The front of a small robot rides on a loose steel ball. This part keeps the ball in when the robot is lifted, and comes off by hand so that hair and dust can be cleaned out.

Heights are from the floor, in mm, on the ball's vertical axis.
- Ball: 11 diameter, centre at 5.5, free to roll every way. It weighs 5.5 g; the floor load goes into the cap above, not into this part.
- Cap: a round plug of 13.8 diameter, with its lower face at 8.6. Two opposite sprung barbs, 2.6 wide, reach out to 14.7 across between 8.6 and 10.55.
- A battery holder starts 8.7 behind the axis.
- Floors are smooth and hard; keep at least 2 clear.
- 1,500 a year.

Only the ball's own weight and a hand's pull load this part, so a thin shell will do. I mould it in acetal, which slides well on steel and springs back after snapping on.

It is a 16 mm cup from 2.5 to 12.5 above the floor, 0.7 clear of the battery holder. The mouth is 10.3 across, so the 11 mm ball can't fall through. Inside, the ball has at least 0.25 of play all round.

A ledge at 8.6 stops the cap, and the 14 mm bore above it leaves a 0.9 mm wall. Two windows, 3 wide and from 7 to 10.7 high, catch the barbs. The bore flares at the rim to lead them in.

The inside never narrows upwards, so one core pulls straight out of the top. Only the windows need slides.

The model, in CadQuery:

```python
"""Caster cup."""

from math import radians, tan
import cadquery as cq

DRAFT = 1
ROOT_R = 0.4
BALL_D, BALL_PLAY = 11, 0.25
CUP_D, CUP_BOTTOM, CUP_TOP, CUP_EDGE_R = 16, 2.5, 12.5, 1.2
CUP_BORE, CUP_LEDGE, CUP_MOUTH = 14, 8.6, 10.3
WINDOW_W, WINDOW_FROM, WINDOW_TO = 3, 7, 10.7
CUP_INSIDE = [(CUP_MOUTH / 2, CUP_BOTTOM), (CUP_MOUTH / 2, CUP_BOTTOM + 0.4), (BALL_D / 2 + BALL_PLAY, BALL_D / 2 - 1.4),
              (BALL_D / 2 + BALL_PLAY + 0.1, CUP_LEDGE), (CUP_BORE / 2, CUP_LEDGE), (CUP_BORE / 2 + 0.05, CUP_TOP - 0.5), (CUP_BORE / 2 + 0.35, CUP_TOP)]


def slant(height):
    """How far a drafted wall leans over that height."""
    return height * tan(radians(DRAFT))


cup = (
    cq.Workplane("XZ")
    .polyline([(CUP_D / 2, CUP_TOP), *CUP_INSIDE[::-1], (CUP_D / 2 - slant(CUP_TOP - CUP_BOTTOM), CUP_BOTTOM)])
    .close()
    .revolve(360, (0, 0), (0, 1))
)
cup = cup.faces("<Z").edges(cq.selectors.RadiusNthSelector(-1)).fillet(CUP_EDGE_R)
cup = cup.faces("%PLANE").faces("<Z[1]").edges(cq.selectors.RadiusNthSelector(-1)).fillet(ROOT_R)

window = (
    cq.Workplane("XY", origin=(0, 0, WINDOW_FROM))
    .rect(2 * CUP_D, WINDOW_W)
    .extrude(WINDOW_TO - WINDOW_FROM)
)

result = cup.cut(window)
```
